Lid for a small steel box that holds air valves on a robot arm.

- The box is 130 × 204 mm outside, with 2 mm walls and an open top. Its rim is the datum.
- One M4 thread in the middle of each short side, 12 mm below the rim, facing outward.
- A bought foam strip, 8 mm wide and 3 mm thick, is to lie between lid and rim, squeezed to 2 mm.
- Release agent mist settles from above and runs down; it must not reach the rim.
- The arm swings fast, so the lid may not rattle or work loose.
- Fitters open it now and then with one hex key.
- Painted. 400 a year.

Water that runs off the top has to drip clear of the rim, so the lid is a tray with sides that hang over the box. It is laser cut and folded from one blank of 2 mm DC01, which needs no tool of its own at this volume.

Outside it measures 135 × 209 mm. That leaves 0.5 mm on each side of the box, enough for paint and folding error. The sides are 22 mm deep and lap the box by 18 mm. The long sides close the corners, with a 0.5 mm gap there for the folds. Next to the top, though, the relief for the folds alone would leave each corner open, 4.5 mm square and 7 mm high, with 2 × 2 mm of the rim's corner right below it, and mist would reach the rim there. So all four openings are TIG-welded shut over a copper block before painting, and ground flush: inside too, where the box has only 0.5 mm and its corner is square. What is left of the gap between the sides starts 7 mm below the top face, which is 3 mm below the rim.

One 4.5 mm hole in each short side sits 16 mm below the top face. That is 2 mm of sheet, 2 mm of squeezed foam and 12 mm down to the thread. So the screws themselves hold the foam at its right thickness, and its push keeps the lid from rattling.

The part in CadQuery (millimetres):

```python
"""Valve box lid, drawn upside down: the outside of its top is on z = 0, its sides point to +z, and the box's rim lies at z = 4."""

import cadquery as cq

CLEAR = {4: 4.5}
CORNER_GAP = 0.5  # between the walls of a folded box

VALVE_BOX_W, VALVE_BOX_L, VALVE_BOX_H, VALVE_BOX_T, LIP_H = 130, 204, 116, 2, 22
LID_Z = VALVE_BOX_H + 2 * VALVE_BOX_T


def fold_block(w, length, floor, top, r):
    """A tray's outside or inside as a full block: round along the folds, mitred at the corners."""
    block = cq.Workplane("XY", origin=(0, 0, floor)).box(w, length, top - floor, centered=(True, True, False))
    return block.edges("|Y and <Z").fillet(r).intersect(block.edges("|X and <Z").fillet(r))


def tray(w, length, h, t):
    """A box folded from one blank, floor on z = 0; the long walls close the corners."""
    body = fold_block(w, length, 0, h, 2 * t).cut(fold_block(w - 2 * t, length - 2 * t, t, h + 1, t))
    # Welds close the fold reliefs up to here; the gaps beside the short walls stay open above
    top = 3 * t + 1
    gaps = (
        cq.Workplane("XY", origin=(0, 0, top))
        .rarray(w - 2 * t - CORNER_GAP, length - t, 2, 2)
        .rect(CORNER_GAP, 2 * t)
        .extrude(h + 1 - top)
    )
    return body.cut(gaps)


LID_SIZE = VALVE_BOX_W + 2 * (VALVE_BOX_T + CORNER_GAP), VALVE_BOX_L + 2 * (VALVE_BOX_T + CORNER_GAP)
LIP_HOLE_Z = LID_Z - (VALVE_BOX_H - 12)


def make_valve_box_lid():
    lip_holes = (
        cq.Workplane("XZ", origin=(0, 0, LIP_HOLE_Z))
        .circle(CLEAR[4] / 2)
        .extrude(LID_SIZE[1], both=True)
    )
    return tray(*LID_SIZE, LIP_H, VALVE_BOX_T).cut(lip_holes)


result = make_valve_box_lid()
```
